A drone's rotor blade needs one member that carries its pull and bending from the rotor head out to 2,900 mm from the mast. At the inner end it enters a steel fork whose slot is 55.4 mm wide, with its bottom at 438 mm and 10 mm corners. Two 25 mm pins cross the slot at 478 and 568 mm, parallel to the chord. The root pull is 250 kN at 493 rpm, and 6.6 kN of lift acts about 2.8 m out. Reinforcing blocks 65 mm high and 25 mm thick will be bonded to both sides of its middle as far as 1,050 mm. The blade around it can be up to 90 mm deep, and 72 blades are built a year.

Pull acts along the blade and lift bends it up and down, so the material belongs in two flanges. An I-section does that, and if it stays constant it can be extruded in 7075-T6 and sawn to length.

The section is 55.2 mm wide, a sliding fit in the fork, and 83.2 mm high. An extrusion of this size can be half a millimetre off, and the fit has only 0.2 mm of play. So it is extruded 1 mm wider, and its sides are milled to 55.2 mm once the blocks are bonded in. Its flanges are 8.5 mm thick and the web 5 mm, which leaves room for a 25 mm block on each side. It starts at 448 mm, clear of the slot's corners, and is 2,452 mm long.

Past the blocks the area is 1,269 mm², so the pull gives at most 197 MPa. Lift bending comes on top: 6.6 kN at 1.75 m past the blocks' end is 11.6 kN m, which on a section modulus of 34,500 mm³ gives 335 MPa. The two make 532 MPa, above the 500 MPa or so at which 7075-T6 yields. But the pull also holds the blade straight. The spar's stiffness EI is 102 kN m², and even if only 200 kN of the pull is left past the blocks, the lift bends it there as if on an arm of √(102/200) = 0.71 m. That is 4.7 kN m, or 136 MPa, and 333 MPa with the pull, so the spar holds in steady flight. Gusts and manoeuvres add to this, so the sum and its fatigue life have to be tested before a blade flies.

Both pin holes are reamed together with the blocks and fork, so that the two pins share the load. The fork's holes stay at 24.97 mm and grip the pins; those in spar and blocks are then opened to 25.03 mm.

The part in CadQuery (millimetres):

```python
"""Spar. One I-section, from the spindle's fork to where the blade thins."""

import cadquery as cq

RUNNING = 0.03
FORK_SLOT_R = 438
BLADE_PIN_R = (478, 568)
BLADE_PIN = (25, 90)
TAPER_R = 2900
BOND = 0.1
SPAR_WEB = 5
SPAR_FLANGE = 8.5
BLOCK = (65, 25)
BLOCK_ROOM = 0.6
SPAR_W, SPAR_H = SPAR_WEB + 2 * (BLOCK[1] + BOND), BLOCK[0] + 2 * (SPAR_FLANGE + BLOCK_ROOM)
SPAR_R = FORK_SLOT_R + 10


def spar_section():
    flange = [(SPAR_WEB / 2, SPAR_H / 2 - SPAR_FLANGE), (SPAR_W / 2, SPAR_H / 2 - SPAR_FLANGE), (SPAR_W / 2, SPAR_H / 2)]
    top = flange + [(-y, z) for y, z in flange[::-1]]
    return top + [(-y, -z) for y, z in top]


spar = cq.Workplane("YZ", origin=(SPAR_R, 0, 0)).polyline(spar_section()).close().extrude(TAPER_R - SPAR_R)
pins = (
    cq.Workplane("XZ")
    .pushPoints([(r, 0) for r in BLADE_PIN_R])
    .circle((BLADE_PIN[0] + RUNNING) / 2)
    .extrude(SPAR_W / 2, both=True)
)

result = spar.cut(pins)
```
